The rear end of a gripper's air cylinder needs a closure that also carries the shock absorber for the piston. Depths run inward from the housing's rear face.

- Housing: 38 mm mouth to a shoulder at 15.6, then a 15° cone from 37 to a 36 mm chamber. A 38 x 1.5 circlip sits in a groove at 9 to 10.6.
- Absorber: M14 x 1.5 thread, 70 long, with its stop face at 32.3. It is screwed in and out from behind to set the stroke.
- A sealing lock nut, 19 across flats, fixes the absorber and closes its thread.
- The closure must not turn while the nut is tightened, and a spanner can reach only what stands outside the housing.
- A 6 mm air port enters the chamber at 33.5 and must stay clear.
- Air is up to 8 bar; the absorber pushes outward with about 1.6 kN while braking.
- Yearly need: 300.

This part joins a sealed plug to an adjustable mount. I turn it from 6061-T6, mill two flats and anodise it.

The 37.85 flange, 5 thick, is held between shoulder and circlip. The 35.92 seat carries a 32 x 2 O-ring in a 32.8 groove, squeezed by 20%. It ends at depth 29.6, and the air port begins at 30.5, so the port is clear.

A 24 mm boss runs 19 mm outward from the flange and stands 8.4 out of the housing. Its last 8 mm have flats, 21 apart, so a spanner gets on them just outside the rear face. The boss's end is the seat for the lock nut.

The M14 x 1.5 thread is 24 long, from the boss's end inward, which gives aluminium plenty of thread for 1.6 kN. Beyond it the hole opens to 14.5, so the absorber turns freely there.

The model, in FreeCAD:

```python
"""Rear cap."""

import FreeCAD as App
import Part
from FreeCAD import Vector

LEAD, SMALL_LEAD = 0.5, 0.3  # lead-in chamfers of seats and shaft ends
MOUTH_D = 38
CHAMBER_D = 36
CAP_FLANGE_D = 37.85
CAP_FLANGE_L = 5
CAP_PLAY = 0.08
REAR_CAP_L = 19
CAP_GROOVE_D = 32.8
CAP_GROOVE_W = 2.7
CAP_GROOVE_AT = 10
CAP_BOSS_D, CAP_BOSS_L, CAP_FLATS, CAP_FLATS_L, CAP_THREAD, CAP_HOLE_D = 24, 19, 21, 8, 24, 14.5
ABSORBER_M = 14


def turned(profile):
    """A profile of (radius, z) points, revolved about Z."""
    points = [Vector(r, 0, z) for r, z in profile]
    section = Part.Face(Part.makePolygon(points + points[:1]))
    return section.revolve(Vector(0, 0, 0), Vector(0, 0, 1), 360)


def bore(d, depth, at):
    """A hole down from the face, with a flat floor."""
    return Part.makeCylinder(d / 2, depth, Vector(0, 0, at - depth))


def groove(inner, outer, at, width):
    """A square groove between two diameters."""
    return turned([(inner / 2, at), (outer / 2, at), (outer / 2, at + width), (inner / 2, at + width)])


def cap_flats():
    width, length = CAP_FLATS, CAP_BOSS_D + 2 * LEAD
    around = Part.makeCylinder(CAP_BOSS_D, CAP_FLATS_L, Vector(0, 0, -CAP_BOSS_L))
    return around.cut(Part.makeBox(width, length, CAP_FLATS_L, Vector(-width / 2, -length / 2, -CAP_BOSS_L)))


def cap_profile(length):
    """From the flange's outer face at z = 0 inward."""
    flange, seat = CAP_FLANGE_D / 2, (CHAMBER_D - CAP_PLAY) / 2
    return [(flange - SMALL_LEAD, 0), (flange, SMALL_LEAD), (flange, CAP_FLANGE_L), (seat, CAP_FLANGE_L), (seat, length - LEAD), (seat - LEAD, length)]


def rear_cap_profile():
    boss = CAP_BOSS_D / 2
    return [(boss - LEAD, -CAP_BOSS_L), (boss, LEAD - CAP_BOSS_L), (boss, 0), *cap_profile(REAR_CAP_L)]


cap = turned([(0, -CAP_BOSS_L), *rear_cap_profile(), (0, REAR_CAP_L)])
cap = cap.cut(groove(CAP_GROOVE_D, MOUTH_D, CAP_GROOVE_AT, CAP_GROOVE_W))
cap = cap.cut(bore(ABSORBER_M, REAR_CAP_L + CAP_BOSS_L, REAR_CAP_L))
cap = cap.cut(bore(CAP_HOLE_D, REAR_CAP_L + CAP_BOSS_L - CAP_THREAD, REAR_CAP_L))
cap = cap.cut(cap_flats())

result = cap.removeSplitter()
Part.show(result)
```
